Inside a winch reel, a 0.9 mm line runs from the spool over four rollers and out. This part guides the rollers' ends and keeps slack line in place. Origin: spool axis, midway between the plates; x points to the line's exit.

- Plates 34 mm apart carry the roller pins and all line load.
- Spool flanges: 45 mm across.
- Three rollers, 12 × 28.6 mm on 5 mm pins, with 11 × 0.5 mm end washers: at radius 30.5, 62°, and at x = 28.4, y = ±6.6.
- A fourth roller at radius 29, 105°, has 7 mm hubs reaching the plates. It goes in from the spool's side.
- 7 mm pillars at radius 33, 36° and 156°.
- A line guide crosses the mouth beyond x = 35, within y = ±13.5, and bends round the lower exit roller, 6.6 mm from its axis.
- A shell of 38.2 mm inner radius is open behind, from 134° to 226°.
- 40 a year; no mould.

The line's load stays in the pins, so this part can be light plastic. Cheeks, walls and slots in one piece would need a complicated mould; printed in PA12 powder they need none.

Two cheeks 1.85 mm thick stand 30 mm apart. That leaves each 28.6 mm roller its two washers and 0.4 mm of play. The box is 33.7 mm wide, and the plates, pins and pillars hold it without screws.

- The back wall, 1.2 mm thick, runs from 122° to 238°. It laps the shell by 12° at each end and closes the reel.
- A guard from 160° to 238° stands 0.5 mm off the spool's flanges, less than the line's thickness, so slack turns cannot climb over.
- A lip beside the upper exit roller leaves 0.45 mm, for the same reason.
- Slots 8 mm wide, open toward the spool, let the fourth roller's hubs slide in.
- The mouth is cut back to x = 34.4, which clears the moving guide by 0.6 mm where it runs straight, and by 0.44 mm at the cheeks' lower corners, where it bends round the roller.

The model, in CadQuery:

```python
"""Roller box."""

import math
import cadquery as cq

INNER = 17
REEL_D = 76
PILLAR_D = 7
PILLARS = (33, 3, 36)  # radius, count, first angle
LINE_D = 0.9
GUIDE_WALL = 1.5
GUIDE_GAP = 0.6
ROLLER_D = 12
AXLE_D = 5
THRUST_WASHER = (11, 0.5)
LENGTH_R, LENGTH_ANGLE = 29, 105  # the line turns the first roller once in 40.5 mm, and its axle carries the encoder's magnet
LENGTH_HUB = 7
ROLLER_R, MEASURE_ANGLE, EXIT = 30.5, 62, (28.4, 6.6)  # the length roller before the load pin's roller and a pair after it fix its wrap
FAIRLEAD = (24, 5.5, 3)
BOX_IN, BOX_OUT, BOX_WALL, BOX_CHEEK, BOX_GAP = 23, 37.9, 1.2, 1.85, 0.15  # the roller box
BOX_BACK, BOX_GUARD, BOX_LIP = (122, 238), (160, 238), (18, 30)  # the arcs of the wall under the shell's ends, the guard round the spool and the lip at the exit


def polar(r, angle):
    return (r * math.cos(math.radians(angle)), r * math.sin(math.radians(angle)))


def circle_of(r, count, first):
    return [polar(r, first + 360 * k / count) for k in range(count)]


ROLLERS = [polar(LENGTH_R, LENGTH_ANGLE), polar(ROLLER_R, MEASURE_ANGLE), EXIT, (EXIT[0], -EXIT[1])]  # in the order in which the line meets them
BOX_END = INNER - BOX_GAP
BOX_ROOM = BOX_END - BOX_CHEEK


def sector(inner, outer, start, end):
    middle = (start + end) / 2
    return (
        cq.Workplane("XY")
        .moveTo(*polar(inner, start))
        .threePointArc(polar(inner, middle), polar(inner, end))
        .lineTo(*polar(outer, end))
        .threePointArc(polar(outer, middle), polar(outer, start))
        .close()
    )


def make_roller_box():
    """Two cheeks for the rollers' ends, joined by the reel's back wall, a guard that keeps slack turns on the spool, and a lip at the exit roller."""
    keeper_angle = -math.degrees(math.atan2(EXIT[1], EXIT[0]))
    exit_side = (
        cq.Workplane("XY", origin=(EXIT[0] + ROLLER_D / 2, 0, 0))
        .box(
            REEL_D - EXIT[0] - ROLLER_D / 2,
            FAIRLEAD[0] + 2 * (GUIDE_WALL + GUIDE_GAP),
            2 * INNER,
            centered=(False, True, True),
        )
    )
    pillars = cq.Workplane("XY").pushPoints(circle_of(*PILLARS)).circle(PILLAR_D / 2 + 0.25).extrude(BOX_END, both=True)
    axles = cq.Workplane("XY").pushPoints(ROLLERS[1:]).circle(AXLE_D / 2 + 0.2).extrude(BOX_END, both=True)
    length_slot = (
        cq.Workplane("XY")
        .pushPoints([polar(LENGTH_R / 2, LENGTH_ANGLE)])
        .slot2D(LENGTH_R + LENGTH_HUB + 1, LENGTH_HUB + 1, LENGTH_ANGLE)
        .extrude(BOX_END, both=True)
    )
    return (
        sector(BOX_IN, BOX_OUT, keeper_angle, BOX_BACK[1])
        .extrude(BOX_END, both=True)
        .union(cq.Workplane("XY").pushPoints([ROLLERS[3]]).circle(THRUST_WASHER[0] / 2).extrude(BOX_END, both=True))
        .cut(cq.Workplane("XY").circle(REEL_D).extrude(BOX_ROOM, both=True))
        .union(sector(BOX_OUT - BOX_WALL, BOX_OUT, *BOX_BACK).extrude(BOX_ROOM, both=True))
        .union(sector(BOX_IN, BOX_IN + BOX_WALL, *BOX_GUARD).extrude(BOX_ROOM, both=True))
        .union(sector(PILLARS[0], BOX_OUT, *BOX_LIP).extrude(BOX_ROOM, both=True))
        .cut(cq.Workplane("XY").pushPoints([EXIT]).circle((ROLLER_D + LINE_D) / 2).extrude(BOX_ROOM, both=True))
        .cut(exit_side)
        .cut(pillars)
        .cut(axles)
        .cut(length_slot)
    )


result = make_roller_box()
```
